This is the front end housing of a 56.4 mm square stepper motor. It carries the front bearing and the mounting face. Heights count rearward from that face.
- Mounting: NEMA 23, pilot 38.1 x 1.6, four 5 mm holes on a 47.14 square. In two opposite corners, M4 x 8 screws with 9 x 0.8 washers enter from behind. They must fill a 2 mm plate on the face and pass it by 0.5 at most.
- Stator pack: front at 10, bore 34.16, to be centred on the bearing within 0.05. The rotor starts at 12.5.
- End turns reach forward to 4.8, inside an octagon 49.2 across flats. Their bobbin leaves a hole 37.1 across in the middle.
- Bearing: 28 outside, from 4 to 11, sliding fit.
- Preload ring: M26 x 0.75, entered from the rear. Its 27.7 collar lies at 3.2 to 4 and needs 0.8 of forward travel. It pushes forward with up to 358 N.
- Four M3 tie screws at (-15, 24.8) and every 90°, with heads 5.6 x 2.4 below the face.
- 5,000 a year.

The bell combines a deep ring-shaped room with a few precise registers. At 5,000 a year I die-cast it in A380 and machine only faces, registers and holes. The outside has 1.5° of draft and the coil room 3.5°.

The flange is 5 thick, so the M4 x 8 screws stand 8 − 0.8 − 5 = 2.2 out of the face, which fills the 2 mm plate. Behind the flange the corners step in and clear the washers by about 0.4.

The room is 6.2 deep and leaves 1.0 in front of the end turns. The bearing seat starts at 2.4, which gives the ring's collar its 0.8 of travel.

A 34.14 spigot, 1.5 long, enters the stator bore and ends 1.0 before the rotor. Spigot and seat are turned in one chucking, because their error comes straight off the air gap. The tie screws sit in pockets 3 deep, so their heads lie 0.6 below the face.

The part in CadQuery (millimetres):

```python
"""Front bell."""

import math
import cadquery as cq

FRAME = 56.4  # NEMA 23
MOUNT_PITCH, MOUNT_HOLE = 47.14, 5  # NEMA 23
PILOT_D, PILOT_H = 38.1, 1.6  # NEMA 23
FLANGE_T, FLANGE_R = 5, 3.5
FRONT_BELL_L = 10
FLAT_HALF, STEP_HALF, STEP_FOOT, STEP_R = 17.5, 18.8, 21.4, 1.2  # the corners, stepped in behind the mounting holes
TIE_AT = (-15, 24.8)  # one of four, each beside a mounting hole
TIE_HOLE = 3.4
TIE_SEAT_D = 8
TIE_SEAT_H = 3
CAST_DRAFT = 1.5
CORE_DRAFT = 3.5
LEAD_IN = 0.3
ROTOR_D = 34
AIR_GAP = 0.08
STATOR_BORE = ROTOR_D + 2 * AIR_GAP
POLES = 8
POLE_ANGLE = 360 / POLES
ROOM_HALF = 25.2
FRONT_ROOM_H = 6.2
ROOM_R = 0.8
BOSS_D, SPIGOT_D, SPIGOT_H = 35.2, STATOR_BORE - 0.02, 1.5
BEARING_D = 28
FRONT_BEARING_Y = 4
SEAT_D = BEARING_D + 0.01  # the middle of H7
RING_D = 26
RING_MOUTH = 1
LAND_T = 0.8
RING_TRAVEL = 0.8
SEAT_START = FRONT_BEARING_Y - LAND_T - RING_TRAVEL


def turned(point, angle):
    x, y = point
    c, s = math.cos(math.radians(angle)), math.sin(math.radians(angle))
    return x * c - y * s, x * s + y * c


def slope(angle):
    return math.tan(math.radians(angle))


TIES = [turned(TIE_AT, 90 * k) for k in range(4)]
MOUNTS = [turned((MOUNT_PITCH / 2, MOUNT_PITCH / 2), 90 * k) for k in range(4)]
BODY_CORNERS = [turned(p, 90 * k) for k in range(4) for p in [
    (FRAME / 2, FLAT_HALF), (FRAME / 2 - STEP_HALF + FLAT_HALF, STEP_HALF), (STEP_FOOT, STEP_HALF),
    (STEP_HALF, STEP_FOOT), (STEP_HALF, FRAME / 2 - STEP_HALF + FLAT_HALF), (FLAT_HALF, FRAME / 2)]]


def rounded(corners, radius):
    return cq.Sketch().polygon([*corners, corners[0]]).vertices().fillet(radius).reset()


def octagon(half):
    return [turned((half, half * slope(POLE_ANGLE / 2)), POLE_ANGLE * k) for k in range(POLES)]


def revolved(profile):
    """A solid of revolution about Z from (diameter, z) corners."""
    return (
        cq.Workplane("XZ")
        .polyline([(d / 2, z) for d, z in profile])
        .close()
        .revolve(360, (0, 0, 0), (0, 1, 0))
    )


def drafted(outline, height, draft):
    """An outline drawn up from z = 0, narrowing by the draft."""
    return cq.Workplane("XY").placeSketch(outline).extrude(height, taper=draft)


def coil_room(depth):
    """The ring-shaped room for the end turns, sunk from z = 0 round the bearing boss."""
    boss = cq.Solid.makeCone(BOSS_D / 2, BOSS_D / 2 + depth * slope(CORE_DRAFT), depth)
    return (
        drafted(rounded(octagon(ROOM_HALF), 4 * ROOM_R), depth, CORE_DRAFT)
        .cut(cq.Workplane(obj=boss))
        .edges(">Z")
        .fillet(ROOM_R)
        .rotate((0, 0, 0), (1, 0, 0), 180)
    )


def front_bell_body():
    """The bell's cast body, without pilot, spigot and holes."""
    flange = rounded([turned((FRAME / 2, FRAME / 2), 90 * k) for k in range(4)], FLANGE_R)
    return (
        drafted(flange, FLANGE_T, CAST_DRAFT)
        .union(drafted(rounded(BODY_CORNERS, STEP_R), FRONT_BELL_L, CAST_DRAFT))
        .cut(coil_room(FRONT_ROOM_H).translate((0, 0, FRONT_BELL_L)))
    )


top = FRONT_BELL_L + SPIGOT_H
pilot = revolved([(0, -PILOT_H), (PILOT_D - 2 * LEAD_IN, -PILOT_H), (PILOT_D, LEAD_IN - PILOT_H), (PILOT_D, 0), (0, 0)])
spigot = revolved([(0, FRONT_BELL_L), (SPIGOT_D, FRONT_BELL_L), (SPIGOT_D, top - LEAD_IN), (SPIGOT_D - 2 * LEAD_IN, top), (0, top)])
# Thread for the preload ring, then the bearing's seat
bore = revolved([(0, -PILOT_H), (RING_D + 2 * RING_MOUTH, -PILOT_H), (RING_D, RING_MOUTH - PILOT_H), (RING_D, SEAT_START), (SEAT_D, SEAT_START),
                 (SEAT_D, top - LEAD_IN), (SEAT_D + 2 * LEAD_IN, top), (0, top)])

bell = front_bell_body().union(pilot).union(spigot).cut(bore)
mount_holes = cq.Workplane("XY").pushPoints(MOUNTS).circle(MOUNT_HOLE / 2).extrude(top)
tie_holes = cq.Workplane("XY").pushPoints(TIES).circle(TIE_HOLE / 2).extrude(top)
tie_seats = cq.Workplane("XY").pushPoints(TIES).circle(TIE_SEAT_D / 2).extrude(TIE_SEAT_H)

result = bell.cut(mount_holes).cut(tie_holes).cut(tie_seats)
```
